- The middle piece of a universal joint at the foot of a positioning strut. It links two forks whose hinge axes cross at right angles in one point, the datum.
- Four hardened pins, two on each axis, carry the forks' bearings, centred 15.2 mm from the datum. Each has a 6.515 mm seat reaching from 3.5 to 10 mm from the datum, a shoulder at 10 mm and a 0.2 mm fillet under it.
- Opposite pins are pushed in against each other with about 2.4 kN.
- The ears of both forks have their inner faces 11 mm from the datum.
- One fork swings ±24°, the other from 8° to 50° off upright.
- Peak force through the joint is 1,800 N, push or pull. No play is allowed.
- Dry laboratory air; 180 a year.

Any error between the two axes becomes an error of strut position, so I make the block one solid piece with two straight bores. Each is drilled and reamed right through in a jig in one pass, which puts opposite pins on one line.

The bores are 6.5 mm, so the pins press in by 0.015 mm. Their shoulders stop on the side faces, 20 mm apart. That leaves 1 mm to each ear. A 0.2 mm lead-in at each mouth clears the pin's fillet.

Along the strut the block is only 16 mm high, with 4.75 mm of metal above and below a bore. Its corners are rounded 2 mm and its edges chamfered 1 mm.

One pin brings 900 N, 8.45 mm outside the middle of its 6.5 × 6.5 mm seat. With that lever the pressure at the bore's mouth reaches about 190 MPa. Quenched and tempered 42CrMo4 bar carries that and holds the press fit through repeated pin changes. Nickel plating keeps rust off. The bores are plugged while it is done: a layer of just 0.005 mm would close them by 0.01 mm and raise the press from 0.015 to 0.025 mm.

The model, in FreeCAD:

```python
"""Cross block."""

import FreeCAD as App
import Part
from FreeCAD import Vector

PIN_SEAT = 6.5
PIN_FILLET = 0.2
BLOCK_W, BLOCK_H, BLOCK_CORNER, BLOCK_CHAMFER = 20, 16, 2, 1

BLOCK_WAYS = [Vector(1, 0, 0), Vector(0, 1, 0)]

block = Part.makeBox(BLOCK_W, BLOCK_W, BLOCK_H, Vector(-BLOCK_W / 2, -BLOCK_W / 2, -BLOCK_H / 2))
corners = [e for e in block.Edges if abs(e.CenterOfMass.z) < 1e-6]
block = block.makeFillet(BLOCK_CORNER, corners)
rims = [e for e in block.Edges if abs(abs(e.CenterOfMass.z) - BLOCK_H / 2) < 1e-6]
block = block.makeChamfer(BLOCK_CHAMFER, rims)

# The pin seats run right through and cross in the middle
for way in BLOCK_WAYS:
    block = block.cut(Part.makeCylinder(PIN_SEAT / 2, BLOCK_W, way * (-BLOCK_W / 2), way))

# A lead-in at each mouth, widening outward
for way in BLOCK_WAYS:
    for k in (1, -1):
        out = way * k
        block = block.cut(Part.makeCone(PIN_SEAT / 2, PIN_SEAT / 2 + PIN_FILLET, PIN_FILLET,
                                        out * (BLOCK_W / 2 - PIN_FILLET), out))

result = block
Part.show(result)
```
